This is the fixed internal gear of a 10:1 planetary gearhead, held in an aluminium housing. Distances run from the housing's shoulder toward the motor.

- Seat: a 53.5 mm bore; the next piece closes it at 15.2 mm.
- Two 2 mm pins stand 2 mm out of the shoulder, opposite each other at 25.6 mm radius.
- Meshes with three planets: 44 teeth, module 0.5, 20 degrees, shift -0.4, 22.6 mm over the tips, on a 13.75 mm radius, from 3.6 to 11.6 mm. The 11-tooth sun makes this gear 99 teeth.
- The planets enter from the motor's side. They must be in mesh by 9 mm short of their place, where a bearing starts into its seat.
- Reaction torque 13.5 N m peak, both ways.
- Must stay tight 60 K above room temperature and add no backlash once fitted.
- 1,000 a year; greased.

Quenching would pull a thin ring out of round, so I turn it from tempered 42CrMo4 tube, broach the teeth and grind the outside true to them.

The outside is 53.55 mm. When 60 K warmer, the aluminium bore outgrows the steel by about 0.037 mm (11.5e-6 x 60 x 53.5), so the 0.05 mm press still grips. Pressing squeezes the 1.6 mm wall behind the roots inward, so I broach the gaps 0.01 mm wider to allow for it.

The press doesn't have to carry the torque. Two notches over the pins do, at 13.5 / (2 x 0.0256) = 264 N each. They lie in a plain collar 3 mm long, bored to 50.5 mm, just over the 50.35 mm root circle, so they cut no teeth.

The teeth run on 3.4 mm behind the planets, with chamfered ends, so the planets meet them 11.4 mm before their place. Teeth that ended level with the planets would be met at 8 mm, too late. The tips are shortened to a 48.3 mm circle to clear the planets' root fillets.

The part in build123d (millimetres):

```python
"""Ring gear. The teeth run on behind the planets, which are in mesh before the output bearing reaches its seat; two notches take the torque. z = 0 is the end toward the motor; the notched end, at z = 15, lies on the housing's shoulder."""

import math
from build123d import *

LEAD_IN = 0.5
EDGE = 0.3
RING_PRESS = 0.05  # of the ring gear in aluminium: still tight 60 K warmer
ROLL_PIN_D = 2
MODULE, PRESSURE_ANGLE = 0.5, 20
SUN_TEETH = 11
PLANET_TEETH = 44
RING_TEETH = SUN_TEETH + 2 * PLANET_TEETH
SHIFT = 0.4  # on the sun, and taken off planets and ring
RING_CLOSURE = 0.01  # the ring's gaps are broached so much wider, and close by as much when it is pressed in
ROOT_ROUND = 0.3 * MODULE
RING_TIP_D = MODULE * (RING_TEETH - 1.6 - 2 * SHIFT)  # the tips are shortened, to clear the planets' root fillets
RING_ROOT_D = MODULE * (RING_TEETH + 2.5 - 2 * SHIFT)
TOOTH_END = 0.5
RING_D = 53.5
RING_W = 15
RING_COLLAR, RING_NOTCH = (50.5, 3), 2.5  # bore and length of the ring's plain end; depth of its two notches
DOWN = (Align.CENTER, Align.CENTER, Align.MAX)


def on_circle(radius, angles):
    return [(radius * math.cos(math.radians(a)), radius * math.sin(math.radians(a))) for a in angles]


def around(radius, count, start=0):
    """Evenly spaced places on a circle."""
    return on_circle(radius, [start + 360 * k / count for k in range(count)])


def stepped(start, *steps):
    """A turned outline as (diameter, z) points, rising from z = start. Each step is (diameter, z of its end, chamfer at its start, chamfer at its end); a bore's chamfers are negative."""
    points = []
    for d, end, first, last in steps:
        points += [(d - 2 * first, start), (d, start + abs(first))] if first else [(d, start)]
        points += [(d, end - abs(last)), (d - 2 * last, end)] if last else [(d, end)]
        start = end
    return [p for p, before in zip(points, [None] + points) if before is None or math.dist(p, before) > 1e-6]


def section(outside, bore=None):
    """The half section between two turned outlines, to revolve about z."""
    bore = bore or [(0, outside[0][1]), (0, outside[-1][1])]
    with BuildSketch(Plane.XZ) as half:
        Polygon(*[(d / 2, z) for d, z in outside + bore[::-1]], align=None)
    return half.sketch


def gear_flank(teeth, shift, low, high, thinning=0):
    """An involute flank from radius low to high, as (radius, angle from the tooth's middle)."""
    pressure = math.radians(PRESSURE_ANGLE)
    pitch_r = MODULE * teeth / 2
    base_r = pitch_r * math.cos(pressure)
    half = (MODULE * (math.pi / 2 + 2 * shift * math.tan(pressure)) - thinning) / (2 * pitch_r) + math.tan(pressure) - pressure
    start = max(low, base_r)
    flank = [(low, half)] if low < base_r else []
    for k in range(4):
        r = start + (high - start) * k / 3
        roll = math.acos(base_r / r)
        flank.append((r, half - math.tan(roll) + roll))
    return flank


def gear_flanks(teeth, flank):
    """The rising and the falling flank of every tooth in turn, as (x, y) points; the first tooth lies on +x."""
    sides = []
    for k in range(teeth):
        middle = 2 * math.pi * k / teeth
        sides.append([(r * math.cos(middle - a), r * math.sin(middle - a)) for r, a in flank])
        sides.append([(r * math.cos(middle + a), r * math.sin(middle + a)) for r, a in flank[::-1]])
    return sides


def gear_outline(teeth, flank, z=0, hobbed=True):
    """Hobbed teeth have round roots."""
    sides = [[Vector(x, y) for x, y in side] for side in gear_flanks(teeth, flank)]
    flanks = [Edge.make_spline(side) for side in sides]
    roots = around(flank[0][0] - ROOT_ROUND, teeth, 180 / teeth)
    lands = [
        Edge.make_three_point_arc(side[-1], roots[k // 2], following[0]) if hobbed and k % 2 else Edge.make_line(side[-1], following[0])
        for k, (side, following) in enumerate(zip(sides, sides[1:] + sides[:1]))
    ]
    with BuildSketch(Plane.XY.offset(z)) as outline:
        make_face(flanks + lands)
    return outline.sketch


RING_FLANK = gear_flank(RING_TEETH, -SHIFT, RING_TIP_D / 2, RING_ROOT_D / 2, -RING_CLOSURE)  # of its gaps
RING_OUTSIDE = stepped(0, (RING_D + RING_PRESS, RING_W, EDGE, LEAD_IN))
RING_BORE = stepped(0, (RING_TIP_D - 0.1, RING_W - RING_COLLAR[1], -TOOTH_END, 0), (RING_COLLAR[0], RING_W, 0, 0))

with BuildPart() as ring:
    revolve(section(RING_OUTSIDE, RING_BORE), Axis.Z)
    extrude(gear_outline(RING_TEETH, RING_FLANK, hobbed=False), amount=RING_W, dir=(0, 0, 1), mode=Mode.SUBTRACT)
    with Locations((0, 0, RING_W)):
        Box(2 * RING_D, ROLL_PIN_D, RING_NOTCH, align=DOWN, mode=Mode.SUBTRACT)

result = ring.part
```
